A motor stator is bonded into an aluminium cooling sleeve with a bore of 65.02 mm. Behind, it rests on a shoulder. In front, nothing but the adhesive stops it from moving, and we want a solid stop there in case the bond lets go. Take the stator's front face as datum, forward positive. The sleeve ends at 14.4 mm, and an end shield closes the motor at 14.5. The shield must always seat fully on the housing, although the stator can come out up to 0.5 mm too long. The winding head stands 12 mm out of the stator's face and is 61 mm across. The stator weighs 1.3 kg, and a jolt of the robot at 5 g makes it push with about 65 N. The sleeve runs warm. 100 motors a year.

The free space is a thin cylinder between winding and sleeve, so the stop is a thin ring. It is 6061, like the sleeve, so both grow alike when warm, and it can be bonded in with the same adhesive.

The outside is 65 mm in the 65.02 bore, which leaves a film for the adhesive. The inside is 62.5 mm, 0.75 clear of the winding all round. The wall is then 1.25 mm. With the corners broken by 0.2, the end face has 170 mm², and 65 N on it is under 0.5 MPa.

The length is 13.9 mm. That ends it 0.5 inside the sleeve, so a stator 0.5 too long brings it flush and still doesn't touch the shield. If the bond fails, the stator can move only 0.6 mm.

A wall this thin would be squeezed out of round in a chuck, so both diameters are turned while the ring is still on its tube, and then it is parted off.

CAD program (build123d, mm):

```python
"""Stator ring."""

from dataclasses import dataclass, field
from build123d import *

EDGE = 0.3  # broken edge
SLEEVE_END_PLAY = 0.1


@dataclass
class Turned:
    """Size table of a turned piece. Steps are (diameter, station where it ends), from the rear face forward; a cone has two diameters."""

    rear: float
    outside: list
    inside: list = field(default_factory=list)
    edge: float = EDGE  # chamfer on every outer corner
    leads: dict = field(default_factory=dict)  # other chamfers, by (diameter, station)
    grooves: list = field(default_factory=list)  # (root diameter, from, to)
    recesses: list = field(default_factory=list)  # the same, in the bore

    @property
    def length(self):
        return self.outside[-1][1] - self.rear

    def z(self, station):
        return station - self.rear

    def contour(self, bore=False):
        """(radius, z) along the outside or the bore, with its chamfers."""
        steps, way = (self.inside or [(0, self.outside[-1][1])], -1) if bore else (self.outside, 1)
        sizes = [d if isinstance(d, tuple) else (d, d) for d, _ in steps]
        stations = [self.rear, *(x for _, x in steps)]
        points = []
        for k, (start, end) in enumerate(sizes):
            before = sizes[k - 1][1] if k else start - way * 100
            after = sizes[k + 1][0] if k + 1 < len(sizes) else end - way * 100
            for d, beside, x, inward in ((start, before, stations[k], 1), (end, after, stations[k + 1], -1)):
                rise = way * (d - beside) / 2
                cut = min(self.leads.get((d, x), self.edge), 0.6 * rise) if d and rise > 0 and start == end else 0
                pair = [(d / 2 - way * cut, self.z(x)), (d / 2, self.z(x) + inward * cut)]
                for point in pair[::inward]:
                    if not points or point != points[-1]:
                        points.append(point)
        return points

    def section(self):
        """The half section, ready to be revolved about Z."""
        with BuildSketch(Plane.XZ) as half:
            Polygon(*self.contour(), *reversed(self.contour(bore=True)), align=None)
            for root, start, end in self.grooves:
                with Locations((root / 2, self.z(start))):
                    Rectangle(50, end - start, align=Align.MIN, mode=Mode.SUBTRACT)
            for root, start, end in self.recesses:
                with Locations((0, self.z(start))):
                    Rectangle(root / 2, end - start, align=Align.MIN, mode=Mode.SUBTRACT)
        return half.sketch


STATOR_D = 65
STACK_L = 70
X_STACK = -163
X_STACK_END = X_STACK + STACK_L
STACK_SCATTER = 0.5  # room for a stack that is a lamination too long
HEAD_ROOM_D = 62.5
X_SPIGOT = -77
SEAL_STEP_L = 1.5
X_RING_INSIDE = X_SPIGOT - SEAL_STEP_L
X_JACKET_FRONT = X_RING_INSIDE - SLEEVE_END_PLAY
X_STATOR_RING_END = X_JACKET_FRONT - STACK_SCATTER
STATOR_RING = Turned(X_STACK_END, [(STATOR_D, X_STATOR_RING_END)], [(HEAD_ROOM_D, X_STATOR_RING_END)], edge=0.2)  # shuts the stator in between the sleeve's shoulder and the end shield
sizes = STATOR_RING

with BuildPart() as piece:
    revolve(sizes.section(), Axis.Z)

result = piece.part
```
